Air entering a controller's case tends to pass over its finned heat sink. This part stands across the case at the sink's front end and steers the air into the fins. Datum: y left of centre seen from the front, z from the case's underside.

Case inside: y ±102.3, roof z 125.8; circuit boards below reach z 9.6. The fin gaps open over y ±83, z 31.2 to 57.2. M3 threads in the sink's end: y ±60, z 61.2. Tall parts behind, near z 104, need some air too. Low-voltage wires pass through near (77,104) with their plugs on, each plug under 20 x 12 mm. They are tied at (45,70), (0,70), (-45,70) and (86,70), by bought anchors that snap into 4.8 holes in 1 mm sheet; the gap behind them is 10 mm high and 7 deep. Parts at 380 V lie behind it, so it must insulate and resist flame. 1,000 a year.

Live parts behind and wires in front rule out bare metal. A flat sheet of flame-retardant polycarbonate insulates, and a steel-rule die cuts outline and openings in one stroke. The tie anchors set the thickness at 1 mm.

The sheet is 203 x 114 mm. It leaves 0.8 mm at the walls and roof, so it drops in from above yet leaks little. Its lower edge is at z 11, 1.4 mm over the boards.

The main window, 166 x 26 mm, matches the fin gaps in width and height, and covers only a trace of them at its corners. Two smaller ones near the top feed the tall parts: 30 x 14 mm, and 38 x 14 mm where the wires and their plugs also pass. All have 1.5 mm corners, which a bent steel rule can follow and which do not start cracks.

Two 3.4 mm holes take the screws into the sink, and four of 4.8 mm take the anchors.

CAD program (build123d, mm):

```python
"""Baffle, drawn flat: x here is the brief's y, y is its z, and z runs from the front face back to the sink."""

from build123d import *

CLEAR = {2: 2.4, 3: 3.4, 4: 4.5}
WINDOW_R = 1.5
PANEL_T = 3
DECK_Z = 31.2
SINK_H = 34
SINK_BASE = 8
FINS, FIN_PITCH, FIN_T = 29, 6, 2
SINK_W = (FINS - 1) * FIN_PITCH + FIN_T
BAFFLE, BAFFLE_SIZE, BAFFLE_T = (0, 68), (203, 114), 1
BAFFLE_SCREWS = [(y, DECK_Z + SINK_H - SINK_BASE / 2) for y in (-60, 60)]
BAFFLE_WINDOWS = [((0, DECK_Z + (SINK_H - SINK_BASE) / 2), (SINK_W - 2 * FIN_T, SINK_H - SINK_BASE)),
                  ((-58, 104), (30, 14)), ((77, 104), (38, 14))]  # fins; air for the tall parts; more air, and the low-voltage wires with their plugs
ANCHORS, ANCHOR_HOLE = [(y, 70) for y in (45, 0, -45, 86)], 4.8  # push-in tie anchors, in front of the gap above the sink


def holes(d, places, depth=PANEL_T):
    with Locations(*places):
        Hole(d / 2, depth)


def cut_outs(windows, radius):
    for centre, size in windows:
        with Locations(centre):
            RectangleRounded(*size, radius, mode=Mode.SUBTRACT)


with BuildPart() as baffle:
    with BuildSketch():
        with Locations(BAFFLE):
            RectangleRounded(*BAFFLE_SIZE, WINDOW_R)
        cut_outs(BAFFLE_WINDOWS, WINDOW_R)
    extrude(amount=BAFFLE_T)
    holes(CLEAR[3], BAFFLE_SCREWS)
    holes(ANCHOR_HOLE, ANCHORS)

result = baffle.part
```
